A removable dust and water tank slides straight into the back of a robot cleaner and must meet the dirt inlet without leaking air. Design the seal for that joint.

Take the inlet's centre as datum. The inlet is 68 wide and 14.8 high, in a flat upright wall that gives at least 6 of flat face all round, except at the two lower corners: there, below the inlet's lower edge, notches begin 36.9 to either side of the centre. The part of the wall below the inlet belongs to another moulding and stands proud by 0.1. The tank's mouth is 66 × 13.8, in a flat face square to the travel. Pushed fully home, that face stops 2.2 from the wall; it then springs back onto its latch and rests at 2.8.

The seal stays on the machine. It sees dust, some damp and daily use, and the fan's suction of some 2.4 kPa. It may push the tank back with 15 N at most, or the latch gets stiff. 60,000 a year.

The gap changes from 2.2 to 2.8, so the seal must be soft and thick compared with that 0.6. I use semi-closed-cell EPDM foam, 4 thick: it is squeezed by 45 % at the stop and still by 30 % on the latch. A rubber ring would need a groove and far more force.

The ring has the inlet's own opening, 68 × 14.8, so no edge stands in the dirt's way. Its web is 4 wide, which makes it 76 × 22.8 outside. It lies on the flat face, but for about 1 at each lower corner, where it overhangs a notch and still has 2.9 of seat beside the inlet. The foam bridges the 0.1 step between the two mouldings.

The web's area is 76 × 22.8 − 68 × 14.8 = 726 mm². The foam is specified with at most 20 kPa at 45 %, so it pushes with at most 14.5 N at the stop, under the limit of 15.

Polyurethane foam of 15 kPa at 40 % would push with only 11 N, but foam this soft has open cells, and a squeeze of 30 % doesn't close them. Through a ring 182 long, 2.8 high and 4 wide, with a permeability of about 10⁻¹⁰ m², 2.4 kPa would draw some 1 to 2 litres of air a second. In the EPDM foam most cells are shut off from one another, so at 30 % it lets hardly any air through.

It is die-cut from self-adhesive sheet, the simplest way to a flat ring, with corners rounded by 2 outside and 1 inside.

CAD program (OpenSCAD, mm):

```openscad
// Throat gasket.

$fn = 96;

THROAT_Y = [-36, 32];
THROAT_TOP = 35.5;
SILL = [11, 14, 20.7];
FOAM_T = 4;  // semi-closed-cell EPDM foam, at most 20 kPa at 45 %
FOAM_WEB = 4;

width = THROAT_Y[1] - THROAT_Y[0];
height = THROAT_TOP - SILL[2];
web = FOAM_WEB;
t = FOAM_T;

module rect(x0, x1, y0, y1, r) {
    translate([x0 + r, y0 + r])
        offset(r = r)
            square([x1 - x0 - 2 * r, y1 - y0 - 2 * r]);
}

module foam() {
    linear_extrude(height = t)
        difference() {
            rect(-width / 2 - web, width / 2 + web, -height / 2 - web, height / 2 + web, 2);
            rect(-width / 2, width / 2, -height / 2, height / 2, 1);
        }
}

foam();
```
